- The bottom of a pool robot's filter basket: dirty water comes in through it, and it swings down 90° to drop the dirt.
- Datum: centre of the basket's lower edge; y forward, z up (mm).
- Basket: 162.4 x 122.4 outside, wall 2.5. A ledge 20 wide on its front wall has its top at z 13 and reaches y 64.2.
- Hinge: 3 mm pins along x at y -66, z -1.6, free between x 64.9 and 74.9 on each side.
- Below, a rib round 150 x 46 seals against a flat at z -3. Inside it an inlet spout, 143 x 28, rises to z 4.
- Rubber flap, 144 x 44 x 1.5, with 3.6 holes at x 0 and ±56, y -17; the flow lifts it. Push-on washers for 4 mm studs, 11.5 across and 1.3 high, keep it on. Settled dirt should not bury it.
- Load: 20 N of wet leaves, sand and water.
- Opened by hand, daily in season. 40,000 a year.

A catch that is bent every day suits PP, which also takes the pool water.

- The plate is 2.8 mm thick and flat below, for the rib's seal. A lip 3 mm high stands 0.6 mm inside the basket's wall and keeps dirt from the joint.
- A chimney of 150 x 46 mm carries the flap 29 mm over the underside, so dirt settles round it. Three 4 mm pegs, 4 mm high, hold the flap under its push-on washers: 1.5 + 1.3 = 2.8 mm.
- Knuckles 7 mm across, with 3.2 mm holes, turn on the pins.
- About half of the load, 20 x 66 / 130 = 10 N, hangs on the catch. Its barb is 11 mm wide and laps the ledge by 0.7 mm: 1.3 MPa.
- The catch's arm is 13 mm long and about 2 mm thick. Bending it by 0.7 mm strains it by 1.5 x 2.06 x 0.7 / 13.25² = 1.2%.
- A window under the barb lets the mould form its underside without a slide.

The model, in CadQuery:

```python
"""Basket door, drawn where it sits in the robot: the brief's datum lies at (0, -22, 34)."""

import math
import cadquery as cq

WALL = 2.5
DRAFT = 1
LEAST_DRAFT = 0.6
SHUT_OFF = 3  # the lean of a window's edge along which steel shuts on steel
PLAY = 0.2
INLET_Y = -22
INLET_W = 140
INLET_L = 25
PEG_D = 4
BASKET_HALF, BASKET_Z, BASKET_TAPER, BASKET_R = (90, 70), (34, 159.5), 4, 14
DOOR_Z = 31
CHIMNEY = (150, 46)
CHIMNEY_TOP = 60
DOOR_HINGE, DOOR_PIN, KNUCKLE_X, KNUCKLE_D = (-88, 32.4), 3, (64.5, 74.5), 7.6
CATCH_W, CATCH_T, CATCH_Z, CATCH_BARB = 20, 1.6, 47, 0.8


def tan(degrees):
    return math.tan(math.radians(degrees))


def rounded(width, length, r, at, start, end, draft=0):
    """A block with rounded corners, centred at (x, y) and narrowing by draft from start to end."""
    profile = cq.Sketch().rect(width, length).vertices().fillet(r)
    return cq.Workplane("XY", origin=(*at, start)).placeSketch(profile).extrude(end - start, taper=draft)


def stack(sections):
    """A ruled solid through (x0, x1, y0, y1, z) rectangles."""
    wires = [
        cq.Wire.makePolygon(
            [cq.Vector(x0, y0, z), cq.Vector(x1, y0, z), cq.Vector(x1, y1, z), cq.Vector(x0, y1, z)],
            close=True,
        )
        for x0, x1, y0, y1, z in sections
    ]
    return cq.Workplane(obj=cq.Solid.makeLoft(wires, True))


BASKET_SHRINK = (BASKET_Z[1] - BASKET_Z[0]) * tan(BASKET_TAPER)
BASKET_FRONT = INLET_Y + BASKET_HALF[1] - BASKET_SHRINK


def basket(inset, start, end):
    """The basket's outline at its foot, moved inward by inset."""
    inset += BASKET_SHRINK
    width, length = (2 * (half - inset) for half in BASKET_HALF)
    return rounded(width, length, BASKET_R - inset, (0, INLET_Y), start, end)


def chimney(inset=0):
    width, length = (size - 2 * inset for size in CHIMNEY)
    return rounded(width, length, 5 - inset, (0, INLET_Y), DOOR_Z + 1 - inset, CHIMNEY_TOP - inset, DRAFT)


def flap_pegs():
    return [(u * 56, INLET_Y - CHIMNEY[1] / 2 + 6) for u in (-1, 0, 1)]


def catch_window():
    """The way of the blade that forms the barb's underside: its front forms the arm, and its other faces shut on the cavity."""
    top, foot = CATCH_Z + 0.05, DOOR_Z - 1
    leans = [((top - z) * tan(SHUT_OFF), (top - z) * tan(LEAST_DRAFT), z) for z in (foot, top)]
    return stack([(-5.7 - out, 5.7 + out, BASKET_FRONT + 1.8 - out, BASKET_FRONT + 3.35 + ahead, z) for out, ahead, z in leans])


(y, z), top, arm = DOOR_HINGE, BASKET_Z[0] - PLAY, BASKET_FRONT + 3.1

door = basket(0, DOOR_Z, top).union(chimney())

# the lip that keeps dirt from the joint
door = door.union(basket(WALL + 0.6, top, top + 3).cut(basket(WALL + 2.2, top, top + 3)))

for side in (1, -1):
    knuckle = cq.Workplane("YZ", origin=(side * KNUCKLE_X[0], y, z))
    length = side * (KNUCKLE_X[1] - KNUCKLE_X[0])
    door = door.union(knuckle.circle((KNUCKLE_D - 0.6) / 2).extrude(length))
    door = door.union(
        knuckle.moveTo(4.5, (DOOR_Z + top) / 2 - z).rect(9, top - DOOR_Z).extrude(length)
    )

hook = [
    (BASKET_FRONT - 1, DOOR_Z),
    (arm + CATCH_T + 0.5, DOOR_Z),
    (arm + CATCH_T + 0.2, CATCH_Z + 5),
    (arm + 0.6, CATCH_Z + 5),
    (arm - CATCH_BARB, CATCH_Z + 1),
    (arm - CATCH_BARB, CATCH_Z + 0.05),
    (arm + 0.2, CATCH_Z + 0.05),
    (arm, top),
    (BASKET_FRONT - 1, top),
]
catch = (
    cq.Workplane("YZ")
    .polyline(hook)
    .close()
    .extrude(CATCH_W, both=True)
    .intersect(
        cq.Workplane("XY", origin=(0, arm, DOOR_Z))
        .rect(CATCH_W, 30)
        .extrude(CATCH_Z + 6 - DOOR_Z, taper=DRAFT)
    )
)
door = door.union(catch)

# the barb stands over a window
door = door.cut(catch_window())
for x in (-8, 8):
    sections = [(0, CATCH_Z - 1), (7 * tan(DRAFT), CATCH_Z + 6)]
    door = door.cut(
        stack([(x - 2.5 - out, x + 2.5 + out, arm - 2 - out, arm + 0.2 + out, height) for out, height in sections])
    )

door = door.union(
    cq.Workplane("XY", origin=(0, 0, CHIMNEY_TOP - 1)).pushPoints(flap_pegs()).circle(PEG_D / 2).extrude(5)
)

door = door.cut(chimney(2.2))
door = door.cut(rounded(INLET_W - 4, INLET_L - 3, 3, (0, INLET_Y + 2), CHIMNEY_TOP - 4, CHIMNEY_TOP + 1))
for side in (1, -1):
    door = door.cut(
        cq.Workplane("YZ", origin=(side * (KNUCKLE_X[0] - 1), y, z))
        .circle((DOOR_PIN + PLAY) / 2)
        .extrude(side * 22)
    )

result = door
```
